A handwheel feeds a sliding quill by way of this screw. Clockwise must move the quill down, and winding back past home must push the centre out of its taper.

Zero is the underside of a fixed bronze cap; up is positive.

- Cap: 10 mm thick, 14 mm bore. It takes the upward thrust of 500 N.
- Housing below the cap: 40 mm bore.
- Quill, drawn in: top at -9, M16 x 2 left-hand thread down to -76, then a 14 mm bore into the taper. It moves 50 mm down and 3 mm up.
- End of the centre's shank, drawn in: -81.
- Handwheel: 12 mm bore, hub from 10.2 to 32.2, M5 set screw at 19.2 with its tip 5 mm from the axis.

120 a year, turned by hand in dusty air.

Thrust and feed suggest one turned piece of C45: pin, thread, collar, journal and wheel seat on a common axis.

The collar is 26 mm across and 5 mm thick. On the bronze it offers 377 mm², so 500 N presses with 1.3 MPa, gentle enough for a hand-turned face.

The left-hand thread reaches 67 mm below the collar. With the quill fully down at -59, about 11 mm is still engaged, more than five turns. A relief under the collar, 13 mm in diameter and 4 mm long, gives the threading tool somewhere to run out.

Below the thread a 12 mm pin, 9 mm long, ends at -81 and just touches the centre's shank at home. The next 3 mm of winding pulls the quill up against it and frees the taper.

The 14 mm journal ends 0.2 mm above the cap, and its shoulder keeps the wheel's hub from binding there. A flat 5 mm from the axis takes the set screw, so the wheel cannot slip.

The model, in build123d:

```python
"""Quill screw."""

from build123d import *

PX = Vector(1, 0, 0)
PY = Vector(0, 1, 0)
UP = Vector(0, 0, 1)
ADD, CUT = Mode.ADD, Mode.SUBTRACT
LEAD_IN = 0.5
SLIP = 0.02


def spread(half):
    return -half, half


def point(place, *xyz):
    return (place * Pos(*xyz)).position


def heading(place, way=UP):
    return point(place, *way) - place.position


QUILL_THREAD = 16
EJECTOR = (12, 9)
COLLAR, QUILL_JOURNAL, WHEEL_SEAT, QUILL_SCREW_L, WHEEL_FLAT, WHEEL_FLAT_L = (26, 5), 14, (12, 22), 67, 5, 19
QUILL_CAP_T = 10


def across(axis, at):
    """The sketch plane square to an axis, and the way along it: X is drawn in y, z; Y in x, z; Z in x, y."""
    return {"X": (Plane.YZ.offset(at), PX), "Y": (Plane.XZ.offset(-at), PY), "Z": (Plane.XY.offset(at), UP)}[axis]


def outline(corners):
    """A sketch through corners (u, v) or (u, v, radius)."""
    with BuildSketch() as sketch:
        Polygon(*[c[:2] for c in corners], align=None)
        for u, v, radius in (c for c in corners if len(c) == 3):
            fillet(sketch.vertices().sort_by_distance((u, v, 0))[0], radius)
    return sketch.sketch


def oblong(us, vs, radius=0):
    return [(us[i], vs[j], radius) if radius else (us[i], vs[j]) for i, j in ((0, 0), (1, 0), (1, 1), (0, 1))]


def prism(axis, span, corners, mode=ADD):
    plane, way = across(axis, min(span))
    extrude(plane * outline(corners), abs(span[1] - span[0]), dir=way, mode=mode)


def block(xs, ys, zs, mode=ADD, radius=0):
    prism("Z", zs, oblong(xs, ys, radius), mode)


def turned(section, mode=ADD, at=Pos()):
    """Revolves an outline of (radius, z) about the z of a place."""
    revolve(at * (Plane.XZ * outline(section)), Axis(at.position, heading(at)), mode=mode)


def outer_corner(r, z, below=1):
    """The two points of a chamfer between an end face and the diameter below it; with below=-1, above it."""
    return [(r - LEAD_IN, z), (r, z - below * LEAD_IN)]


WHEEL_TOP = QUILL_CAP_T + 0.2 + WHEEL_SEAT[1]
SCREW_END = -COLLAR[1] - QUILL_SCREW_L
SCREW_TIP = SCREW_END - EJECTOR[1]
SCREW_THREAD = [*outer_corner(EJECTOR[0] / 2, SCREW_TIP, -1), (EJECTOR[0] / 2, SCREW_END), (QUILL_THREAD / 2, SCREW_END + 2), (QUILL_THREAD / 2, -COLLAR[1]), (COLLAR[0] / 2, -COLLAR[1])]
SCREW_SHANK = [(WHEEL_SEAT[0] / 2 - SLIP - LEAD_IN, WHEEL_TOP), (WHEEL_SEAT[0] / 2 - SLIP, WHEEL_TOP - LEAD_IN), (WHEEL_SEAT[0] / 2 - SLIP, WHEEL_TOP - WHEEL_SEAT[1]),
               (QUILL_JOURNAL / 2 - SLIP, WHEEL_TOP - WHEEL_SEAT[1]), (QUILL_JOURNAL / 2 - SLIP, 0), (COLLAR[0] / 2, 0)]
SCREW_RELIEF = (13, 4)

with BuildPart() as screw:
    turned([(0, SCREW_TIP)] + SCREW_THREAD + SCREW_SHANK[::-1] + [(0, WHEEL_TOP)])
    turned(oblong((SCREW_RELIEF[0] / 2, QUILL_THREAD), (-COLLAR[1] - SCREW_RELIEF[1], -COLLAR[1])), CUT)
    block((-WHEEL_SEAT[0], -WHEEL_FLAT), spread(WHEEL_SEAT[0]), (WHEEL_TOP - WHEEL_FLAT_L, WHEEL_TOP), CUT)

result = screw.part
```
